- The front caster of a robot vacuum swivels in this bearing. Owners pull the caster out by hand to remove hair, bearing and all, and push it back.
- Datum: the fork's thrust face, z = 0, on the swivel axis, upward.
- Stem: steel, 4 mm. A 7 mm retaining clip sits on it from z 18.65.
- Chassis: a flat ceiling at z 2, then a bore that narrows from 7.55 at z 2 to 7.26 at z 16, where its boss ends. Four slits from z 5 upward let the boss spread.
- Load: 5 N upward in normal use; 10 N sideways at the roller, 19 mm below the datum.
- Release by a pull of roughly 15 to 40 N.
- Floor dust, hair, damp; no lubrication.
- One a robot, 100,000 a year.

With no lubrication, acetal is the natural bearing for a steel stem. The bore is 4.12 mm and bears on the stem over its lower 10 mm. A sideways knock of 10 N, 19 mm below the datum, then presses with about 4 MPa at the mouth, far below acetal's yield of some 60 MPa.

A 12 mm flange, 2 mm thick, fills the gap between fork and ceiling and takes the upward load. Above it the body tapers from 7.5 to 7.2 mm, following the chassis bore.

Just past the boss's end a bead stands out by 0.4 mm and snaps over it. The long nose cone makes it easy to push in. The steeper back flank, about 57°, holds the caster when the robot is lifted but still lets the bead slip back; I estimate release at 30 N, to be tested.

A solid bead wouldn't pass the foot of the chassis bore: from z 2 to 5 there are no slits, and the 8.0 mm bead is 0.45 to 0.5 mm too wide, while the steel stem inside would let it shrink by only 0.12 mm. So the socket has four slits of its own from z 10 upward, and its bore widens there to 4.8 mm, and to 5 mm at the end. In the foot the edges of its four fingers touch first, so the fingers bend in by 0.33 mm at the bead and 0.5 mm at their ends. They have just 0.5 mm round the stem there, so in a tight pair they touch it and slide harder. The strain is about 2.1%, which is little for an acetal snap, and the push is 15 to 20 N.

The estimate of the release: the boss's four fingers give about 35 N/mm together and the socket's about 87 N/mm, so 25 N/mm in series. The bead catches the boss's end by 0.37 mm a side. Here too the fingers meet at their edges, about 30° off the way they bend, which makes 12 N. At a friction of 0.2 the flank turns that into a pull of 30 N, and from 0.15 to 0.3 into 26 to 41 N, the top of what is asked. A solid bead of 7.45 mm would pass the foot too, but it would catch by only 0.1 mm a side and let go at about 11 N.

The injection mould parts along the axis, so the bead needn't be stripped from the cavity. A pin on a slide forms the bore, and a second slide, from the nose, forms its wider end and the slits.

The model, in OpenSCAD:

```openscad
// Caster socket.
// The stem's bearing, along x from its thrust face. Its slit nose lets the bead
// through the unslit foot of the chassis's boss; the bead lets go at an estimated 30 N.

$fn = 96;

LEAN = tan(0.6);  // draft of hidden walls, ribs and bosses
CASTER_CEILING = 30;
CASTER_BOSS_TOP = 44;
STEM_D = 4;

// the caster's bearing snaps into a slit boss, and pulls out with it
SOCKET_D = 7.2;
SOCKET_FLANGE = 2;
SOCKET_BEAD = 0.4;
SOCKET_HEAD = 2.5;

// from here up the socket is slit and stands clear of the stem, so that its bead can shrink
SLIT_FROM = 10;
SLIT_W = 1;
SLIT_BORE = 5;

FORK_TOP = CASTER_CEILING - SOCKET_FLANGE;
SOCKET_TOP = CASTER_BOSS_TOP + SOCKET_HEAD;

module caster_socket() {
    r = SOCKET_D / 2;
    hole = STEM_D / 2 + 0.06;
    neck = CASTER_BOSS_TOP - FORK_TOP;
    length = SOCKET_TOP - FORK_TOP;
    profile = [
        [hole + 0.3, 0],
        [6, 0],
        [6, SOCKET_FLANGE],
        [r + LEAN * (neck - SOCKET_FLANGE), SOCKET_FLANGE],
        [r, neck],
        [r + SOCKET_BEAD, neck + 0.26],
        [r + SOCKET_BEAD, neck + 0.9],
        [r - 0.3, length],
        [SLIT_BORE / 2, length],
        [SLIT_BORE / 2 - LEAN * (length - SLIT_FROM), SLIT_FROM],
        [hole, SLIT_FROM],
        [hole, 0.3]
    ];
    wide = SLIT_W / 2 + LEAN * (length + 1 - SLIT_FROM);

    difference() {
        rotate([0, 90, 0])
            rotate_extrude()
                polygon(profile);

        // two cuts across the nose make four slits, which widen toward its end
        for (a = [0, 90])
            rotate([a, 0, 0])
                linear_extrude(height = 2 * SOCKET_D, center = true)
                    polygon([
                        [SLIT_FROM, -SLIT_W / 2],
                        [length + 1, -wide],
                        [length + 1, wide],
                        [SLIT_FROM, SLIT_W / 2]
                    ]);
    }
}

caster_socket();
```
